- One of two long members under a welded instrument frame that is screwed on top of a vehicle; 40 a year.
- Datum: the stern end. The frame is 1,160 mm long.
- All adjoining members are 20 mm square steel tube. Cross members meet its inner side at 10, 254, 720, 1,018 and 1,150 mm; posts stand on it at 10, 280, 890 and 1,150 mm.
- It rests on a flat lid. M6 screws pass down through it at 380, 550, 690 and 830 mm and must clamp hard. The cross member at 1,018 mm is screwed down too.
- A floor lies on it from 260 to 1,140 mm. A 30 kg payload may stand anywhere on this, shared by both rails, with shocks of 1.5 g.
- Outdoors, in dry weather.

I take the same 20 mm square tube as the neighbours, so that every face ends flush and welds without packing. A 1.2 mm wall in S235 is enough. With the payload at the floor's stern edge, 120 mm past the last screw, the rail carries 221 N and bends with 27 N m. That is about 103 MPa at the screw hole if only the drilled tube is counted, less than half of the 235 MPa at which S235 yields.

A screw pulled down on thin tube would dent it and lose its clamp. The four holes are therefore 12.25 mm through both walls, for steel sleeves that are welded in and carry the clamp down to the lid.

Both ends are sawn square at 1,160 mm. All other members meet the rail on its faces, so it needs no mitre, and one piece from end to end keeps the frame straight.

The part in CadQuery (millimetres):

```python
"""Bottom rail, along X with its middle at the origin: the stern end lies at x = -580, and Z points up."""

import cadquery as cq

DRILLED = 0.25
CRUSH_D = 12
CRUSH_HOLE = CRUSH_D + DRILLED
TUBE = 20
TUBE_WALL = 1.2
TUBE_R = 1.5
FRAME_Y = 580
RAIL_BOLTS_Y = (-200, -30, 110, 250)

length = 2 * FRAME_Y
bore = (
    cq.Workplane("XY")
    .box(length, TUBE - 2 * TUBE_WALL, TUBE - 2 * TUBE_WALL)
    .edges("|X")
    .fillet(TUBE_R - TUBE_WALL)
)
tube = cq.Workplane("XY").box(length, TUBE, TUBE).edges("|X").fillet(TUBE_R).cut(bore)

result = (
    tube.copyWorkplane(cq.Workplane("XY", origin=(0, 0, TUBE / 2)))
    .pushPoints([(x, 0) for x in RAIL_BOLTS_Y])
    .hole(CRUSH_HOLE)
)
```
